- A finger-and-thumb control that sets the lens axis on an eye-test frame; fine, steady turning with up to 15 N mm.
- Datum: end face of the plastic shaft housing, measured outward.
- Shaft end: Ø2.22 from 4.1 to 9.7 mm, with a raised knurl of about Ø2.46 over the last 4.5 mm. The tip is chamfered. This part is pressed on once, with the shaft supported.
- Between the housing and this part sits a coil spring of Ø3.6 with a Ø5 steel washer at each end. The stack runs from 0 to 5.2 mm and pushes outward with 4 N.
- The shaft can be pushed inward by 0.3 mm, and this part must not touch the housing then.
- Handled all day, sometimes dropped.
- 60,000 a year, at low cost.

A small grip at this volume is a moulded part, in ABS from a many-cavity mould.

It starts 1.3 mm from the housing, so a 0.3 mm push leaves 1 mm free, and it hides most of the spring. A pocket of Ø5.2, 3.9 mm deep, takes the outer washer and centres it. Beyond that, a Ø2.2 bore grips the knurl over 4.5 mm, 0.26 mm tight on the crests. A small chamfer at the step leads the shaft in.

Outside, 28 shallow ribs give the fingers hold. At about 4 mm radius, 15 N mm takes less than 4 N at the fingertips. The ribs run along the mould's draw, and the body tapers from Ø8.6 to Ø7.4, which serves as draft. A plain collar of Ø7.8 at the inner end marks the parting line and leaves 1.3 mm of wall round the pocket. The outer end is slightly domed, with a small flat for the sprue.

The part in FreeCAD (millimetres):

```python
"""Knob. z = 0 is its inner end, 1.3 mm out from the end face of the housing, and z runs outward.

SHAFT_END, SPRING_SEAT and KNOB_START are measured along the shaft from the centre of the eye, 33.3 mm inward of that face.
"""

from math import cos, radians, sin, tan

import FreeCAD as App
import Part
from FreeCAD import Vector

SHAFT_END = 43
SPRING_SEAT, SPRING_SEAT_D = 38.5, 5.2  # inside the knob
KNOB_START, KNOB_L, KNOB_D, KNOB_TIP_D, KNOB_DOME, KNOB_FLAT_D = 34.6, 10, 8.6, 7.4, 0.7, 1.6
COLLAR_D, COLLAR_L, RIBS, RIB_H = 7.8, 0.9, 28, 0.2
KNOB_BORE_D = 2.2  # pressed home, 0.26 tight on the crests of the knurl


def polar(r, angle, z):
    return Vector(r * cos(radians(angle)), r * sin(radians(angle)), z)


def ribbed(scale, z):
    points = [polar(scale * (KNOB_D / 2 - k % 2 * RIB_H), k * 180 / RIBS, z) for k in range(2 * RIBS)]
    radius = scale * 2 * RIB_H
    arcs = []
    for before, corner, after in zip(points[-1:] + points[:-1], points, points[1:] + points[:1]):
        u = (before - corner).normalize()
        v = (after - corner).normalize()
        half = u.getAngle(v) / 2
        middle = (u + v).normalize() * (radius / sin(half) - radius)
        setback = radius / tan(half)
        arcs.append((corner + u * setback, corner + middle, corner + v * setback))
    edges = []
    for arc, following in zip(arcs, arcs[1:] + arcs[:1]):
        edges.append(Part.Arc(*arc).toShape())
        edges.append(Part.LineSegment(arc[2], following[0]).toShape())
    return Part.Wire(edges)


collar = Part.makeCylinder(COLLAR_D / 2, COLLAR_L)
collar = collar.makeChamfer(RIB_H, [e for e in collar.Edges if e.BoundBox.ZMax < COLLAR_L / 2])
dome = Part.makeCone(KNOB_TIP_D / 2 - 2 * RIB_H, KNOB_FLAT_D / 2, KNOB_DOME, Vector(0, 0, KNOB_L))

knob = Part.makeLoft([ribbed(1, COLLAR_L), ribbed(KNOB_TIP_D / KNOB_D, KNOB_L)], True, True)
knob = knob.fuse(dome).fuse(collar)

seat_depth = SPRING_SEAT - KNOB_START
knob = knob.cut(Part.makeCylinder(SPRING_SEAT_D / 2, seat_depth))
knob = knob.cut(Part.makeCylinder(KNOB_BORE_D / 2, SHAFT_END - KNOB_START))
knob = knob.cut(Part.makeCone(KNOB_BORE_D / 2 + RIB_H, KNOB_BORE_D / 2, RIB_H, Vector(0, 0, seat_depth)))

result = knob
Part.show(result)
```
